Two of these draw back the armature of a motor's spring brake when a fitter frees it by hand, so we need 8,000 a year. Each lies parallel to the shaft. Positions run forward from the back face of the magnet body:

- Body: Ø9 guide bore to 22, then a Ø5.5 hole to 32.
- Armature: Ø9 hole, front face at 40. A return spring of 6.4 mm bore sits in it, round the bolt.
- A 1.2 mm washer and an M5 locknut, 6.2 high, pull on the armature after 1.2 mm of free play.
- Brake shield: at 52, or 50 with worn linings.
- Yoke: its 5 mm leg hangs on a Ø6 dowel pin across the bolt, at -9 at rest. The leg's near side is 6.5 mm from the bolt's axis.

The stroke is 1.5 mm backwards. With 200 N on the lever each bolt is pulled by 200 × 152.8 / 8.8 / 2 = 1,740 N. Guides are greased; the air is damp and dusty.

The yoke pulls beside the bolt, not along it, and that decides the material. The leg's middle is 9 mm off the axis, so the guide sees 1,740 N × 9 mm = 15.7 Nm. At Ø8.9 that is 15,700 / 69 = 227 MPa, plus 28 MPa of direct pull. Mild steel would yield, so the bolt is turned from quenched and tempered 42CrMo4.

- **Guide, Ø8.9 x 22.** It has 0.1 mm of play in its bore and keeps 18.5 mm engaged at full stroke, which holds the bolt straight against the side pull. At rest it stops 2 mm short of the bore's floor.
- **Head, Ø12 x 14.** It clears the yoke's leg by 0.5 mm. The cross hole is reamed to 5.98 so that the Ø6 pin presses in.
- **Shank, Ø5 with an M5 end.** The thread carries 1,740 / 14.2 = 123 MPa. The tip reaches 49.5, just through the locknut and still 0.5 mm off the shield when the linings are worn out.

CAD program (build123d, mm):

```python
"""Tie bolt. The origin lies on the dowel pin's axis, at rest 9 mm behind the magnet body's back face; z runs backwards."""

from build123d import *

PIVOT_D = 6
TIE_HEAD_D = 12
TIE_HEAD_L = 14
TIE_D = 9
TIE_GUIDE_L = 22
TIE_L = 58.5
TIE_FIT = 0.1
PIVOT_FIT = 0.02


def outline(*corners):
    """A closed outline through corners (u, v) or (u, v, radius)."""
    with BuildSketch() as sketch:
        with BuildLine():
            Polyline(*[corner[:2] for corner in corners], close=True)
        make_face()
        for u, v, radius in (corner for corner in corners if len(corner) == 3):
            fillet(sketch.vertices().sort_by_distance((u, v))[0], radius)
    return sketch.sketch


def turned(*corners, mode=Mode.ADD):
    """Revolves an outline of (r, z) about z."""
    revolve(Plane.XZ * outline(*corners), Axis.Z, mode=mode)


head, guide, r = TIE_HEAD_L / 2, -TIE_HEAD_L / 2 - TIE_GUIDE_L, (TIE_D - TIE_FIT) / 2
with BuildPart() as part:
    turned((0, -TIE_L), (2, -TIE_L), (2.5, 0.5 - TIE_L), (2.5, guide), (r, guide), (r, -head), (TIE_HEAD_D / 2, -head), (TIE_HEAD_D / 2, head), (0, head))
    with Locations(Plane.YZ):
        Hole((PIVOT_D - PIVOT_FIT) / 2)

result = part.part
```
